A narrow floor cabinet, 300 mm wide, has a post at each corner that joins its base to its top. Positions are from the floor and from the cabinet's middle.
- The post stands on a deck 72 mm above the floor. A solid cap 10 mm thick, tapped M8 for a lifting eye, sits on it and ends at 2004 mm.
- Side rails of 2 mm steel sheet meet it 483 mm from mid-depth, at three heights.
- A header and an upright lie against its inner face, 130 mm from mid-width. The upright overlaps it by 7 mm.
- A hinge leaf meets its outer end face, 508 mm from mid-depth.
- Nothing may stand out past the cabinet's side, 150 mm from mid-width.
- The cabinet weighs 169 kg. When it is lifted by its eyes, two posts may carry it all.
- Used indoors. The yearly need is 2,000.

Rails, header, upright and hinge leaf all need flat faces to weld to, on three sides of the post. A rectangular tube has them as bought. So the post is S235 tube, 20 x 25 mm, sawn square to 1922 mm, with no other work before welding and powder coating.

The section fills the corner that the neighbours leave: 20 mm from the header's end to the cabinet's side, and 25 mm from the rails to the hinge leaf. The length is 2004 - 10 - 72 = 1922 mm, so deck and cap close both ends.

Strength doesn't set the wall. With two posts lifting, each carries 169 x 9.81/2 = 830 N, and over 157 mm² of steel that is 5 MPa. The wall is 2 mm because the rails are 2 mm, so the weld heats both alike.

The part in FreeCAD (millimetres):

```python
"""Post. The origin is the middle of its foot, on the deck 72 mm above the floor; x runs along the cabinet's width, y along its depth."""

import FreeCAD as App
import Part
from FreeCAD import Vector

HEIGHT = 2004
DECK_Z = 72
POST_W, POST_D, POST_T, POST_R = 20, 25, 2, 3
CAP_T = 10
POST_L = HEIGHT - CAP_T - DECK_Z


def rounded_bar(w, d, r):
    bar = Part.makeBox(w, d, POST_L, Vector(-w / 2, -d / 2, 0))
    upright = [e for e in bar.Edges if e.BoundBox.ZLength > POST_L / 2]
    return bar.makeFillet(r, upright)


def make_post():
    outer = rounded_bar(POST_W, POST_D, POST_R)
    inner = rounded_bar(POST_W - 2 * POST_T, POST_D - 2 * POST_T, POST_R - POST_T)
    return outer.cut(inner)


result = make_post()
Part.show(result)
```
